- Two parallel shafts in a robot's wrist each need a spur wheel, driven by two coaxial gears midway between them.
- Datum: the face of each shaft's bearing, an inner ring of 12 mm bore. The shafts are ground to 12.01 mm and end 27 mm from it; a fixed face follows at 28 mm. A fixed ring stands 3 mm proud of that face, and comes within 8.5 mm of each shaft's axis.
- Both driving gears: module 0.8, 30 teeth, no shift, 25.6 mm across the tips, 28 mm from each shaft. One has its teeth from 4 to 12 mm, the other from 15 to 23 mm. Each wheel must mesh with one and clear the other.
- Ratio 4:3; the centres are fixed.
- A keeper plate up to 2 mm high has a 20 mm hole round each shaft. The pocket is 38 mm across.
- Torque up to 7.7 N m, reversing, in grease.
- 3,000 wheels a year.

Both shafts can use the same wheel if its teeth sit off centre. The hub is 27 mm long, with the 8 mm wide teeth 4 mm from one end and 15 mm from the other. Fitted one way round, it meets the near gear; turned over, the far one. That leaves one part to make and stock, with 3 mm between its teeth and the gear it must miss.

It has 40 teeth of module 0.8, hobbed in 16MnCr5, case-hardened and ground. At 7.7 N m they carry 480 N. Grades of tooth thickness make up for the fixed centres.

The hub is 16 mm across to pass the keeper's 20 mm hole and to clear the fixed ring by 0.5 mm, so its wall is only 2 mm and has no room for a keyway. The wheel is shrunk on: a bore of 11.986 mm gives 0.024 mm of interference, which by calculation holds about 60 N m. Either end of the hub can stand on the bearing's inner ring.

CAD program (FreeCAD, mm):

```python
"""Secondary wheel."""

import math

import FreeCAD as App
import Part
from FreeCAD import Vector


def polar(radius, angle, z):
    return Vector(radius * math.cos(math.radians(angle)), radius * math.sin(math.radians(angle)), z)


LEAD = 0.5
LIGHT_PRESS = 0.01
BACKLASH = 0.01


def tight(d):
    """The shaft of a shrink fit."""
    return d + max(0.02, round(0.002 * d, 3))


def shrunk_bore(d):
    """The bore that is shrunk onto an m5 shaft, drawn LIGHT_PRESS over its nominal size."""
    return round(2 * d + LIGHT_PRESS - tight(d), 3)


WRIST_WHEEL = (0.8, 40, 0)  # module, teeth, shift
POCKET_FLOOR = -72
BEND_GEARS, TURN_GEARS = (-95, -87), (-84, -76)
PINION_BEARING = (12, 24, 6)


def bore(d, start, end, lead=LEAD):
    """A through bore with a lead-in at both ends."""
    r = d / 2
    profile = [(0, start), (r + lead, start), (r, start + lead), (r, end - lead), (r + lead, end), (0, end), (0, start)]
    face = Part.Face(Part.makePolygon([Vector(x, 0, z) for x, z in profile]))
    return face.revolve(Vector(0, 0, 0), Vector(0, 0, 1), 360)


def flank(module, count, shift, dedendum=1.25, backlash=BACKLASH):
    """An involute flank from root to tip: (radius, angle from the middle of the tooth)."""
    pressure, pitch = math.radians(20), module * count / 2
    base, root, tip = pitch * math.cos(pressure), pitch + module * (shift - dedendum), pitch + module * (shift + 1)

    def involute(a):
        return math.tan(a) - a

    half = (math.pi / 2 + 2 * shift * math.tan(pressure) - backlash / module) / count + involute(pressure)
    radii = [root + (tip - root) * k / 5 for k in range(6)]
    return [(r, math.degrees(half - involute(math.acos(min(base / r, 1))))) for r in radii]


def spline(points):
    curve = Part.BSplineCurve()
    curve.interpolate(points)
    return curve.toShape()


def spur_teeth(gear, start, end):
    """A toothed disc of (module, teeth, shift); a tooth stands on +x."""
    side, count, edges = flank(*gear), gear[1], []
    for k in range(count):
        rising = [polar(r, 360 * k / count - angle, start) for r, angle in side]
        falling = [polar(r, 360 * k / count + angle, start) for r, angle in side]
        following = polar(side[0][0], 360 * (k + 1) / count - side[0][1], start)
        edges += [
            spline(rising),
            Part.LineSegment(rising[-1], falling[-1]).toShape(),
            spline(falling[::-1]),
            Part.LineSegment(falling[0], following).toShape(),
        ]
    return Part.Face(Part.Wire(edges)).extrude(Vector(0, 0, end - start))


def wheel(gear, teeth, hub, ends, seat):
    """A spur wheel with its hub."""
    start, end = ends
    body = spur_teeth(gear, *teeth).fuse(Part.makeCylinder(hub / 2, end - start, Vector(0, 0, start)))
    return body.cut(bore(seat, start, end))


def make_secondary_wheel():
    """Its teeth lie off centre: one way round it meets the near gear (TURN_GEARS), as drawn here, the other way the far one (BEND_GEARS).

    The bearing's face is at z = -72, and distances from it run toward -z.
    """
    ends = (BEND_GEARS[0] + TURN_GEARS[1] - POCKET_FLOOR, POCKET_FLOOR)
    return wheel(WRIST_WHEEL, TURN_GEARS, 16, ends, shrunk_bore(PINION_BEARING[0]))


result = make_secondary_wheel()
Part.show(result)
```
